- A belt turns a robot's extractor from inside an open fork. This part closes the fork from above, round the belt, so that nothing falls in.
- Datum: the slewing axis, in the plane of the fork arms' top edges; y toward the mast.
- Fork arms: 6 mm thick, centred on x = ±133, with M3 threads in their top edges at y = 55 and 310. The arms step down at y = 38, where a stop sleeve strikes.
- Cross tube: face at y = 320.
- Belt drive, rising through the plane: belt radius 103.4 round the axis; pinion at (75, 188), flange radius 31.5. The pinion shifts 3 mm along y for tensioning.
- Above: screw heads on the turning extractor sweep 5 mm over the arms.
- A neighbouring lid starts at x = -140.
- 50 a year.

Only 5 mm is free above the arms, and a screw head must fit in it too. That calls for thin flat sheet: 1.5 mm of 5052, laser-cut and powder coated, held by four M3 screws with low heads. It carries nothing.

The opening follows the belt's own path, as two arcs joined by tangents. Round the large pulley it leaves about 5 mm to the belt. Round the pinion it leaves 3.5 mm to the flange, so after the full 3 mm of tensioning 0.5 mm remains. A plain rectangular opening would be simpler, but would leave wide gaps beside the belt.

The outline is 278 x 277 mm. It overlaps the arms' outer faces by 3 mm, stops 1 mm short of the tube, and starts at y = 42, so that the stop sleeve reaches the step without touching the sheet.

The model, in CadQuery:

```python
"""Slew guard. z = 0 is its underside, on the fork arms; the slewing axis stands at x = 0, y = -440."""

import math
import cadquery as cq

SIDES = (1, -1)  # right, left


def both(*points):
    """The points on the right, then their images on the left."""
    return [(side * x, *rest) for side in SIDES for x, *rest in points]


CLEAR = {3: 3.4, 4: 4.5, 5: 5.5, 6: 6.6, 8: 9, 10: 11, 12: 13.5}  # ISO 273, medium
HTD8 = (8, 0.69, 1.55, 5.2, 3.4)


def pitch_radius(belt, teeth):
    return belt[0] * teeth / (2 * math.pi)


SKIN_T = 1.5
SLEW_Y = -440
TUBE = 70
TUBE_Y = -85
FORK_IN = 130
FORK_T = 6
FORK_STEP = -402
FORK_MID = FORK_IN + FORK_T / 2
GUARD_HALF = FORK_MID + 6
GUARD_FRONT = FORK_STEP + 4
GUARD_SCREWS = both((FORK_MID, -130), (FORK_MID, -385))
SLEW_TEETH = 80
PINION_TEETH = 22
SLEW_CENTRES = 202.5
PINION_X = 75
PINION_Y = SLEW_Y + math.sqrt(SLEW_CENTRES**2 - PINION_X**2)


def band(plane, first, second, centres):
    """The outline of a band that runs round two circles on the x axis of the plane."""
    lean = math.asin((first - second) / centres)
    along, across = math.sin(lean), math.cos(lean)
    return (
        cq.Workplane(plane)
        .moveTo(first * along, first * across)
        .threePointArc((-first, 0), (first * along, -first * across))
        .lineTo(centres + second * along, -second * across)
        .threePointArc((centres + second, 0), (centres + second * along, second * across))
        .close()
    )


TUBE_FRONT = TUBE_Y - TUBE / 2
GUARD_BACK = TUBE_FRONT - 1
SLEW_PULLEY_R = pitch_radius(HTD8, SLEW_TEETH) - HTD8[1]

pinion = (PINION_X, PINION_Y - SLEW_Y, 0)
way = band(
    cq.Plane(origin=(0, SLEW_Y, 0), xDir=pinion, normal=(0, 0, 1)),
    SLEW_PULLEY_R + 7,
    pitch_radius(HTD8, PINION_TEETH) + 7,
    SLEW_CENTRES,
).extrude(SKIN_T)

guard = (
    cq.Workplane("XY")
    .center(0, (GUARD_FRONT + GUARD_BACK) / 2)
    .rect(2 * GUARD_HALF, GUARD_BACK - GUARD_FRONT)
    .extrude(SKIN_T)
    .edges("|Z")
    .fillet(4)
    .cut(way)
    .faces(">Z")
    .workplane(origin=(0, 0, 0))
    .pushPoints(GUARD_SCREWS)
    .hole(CLEAR[3])
)

result = guard
```
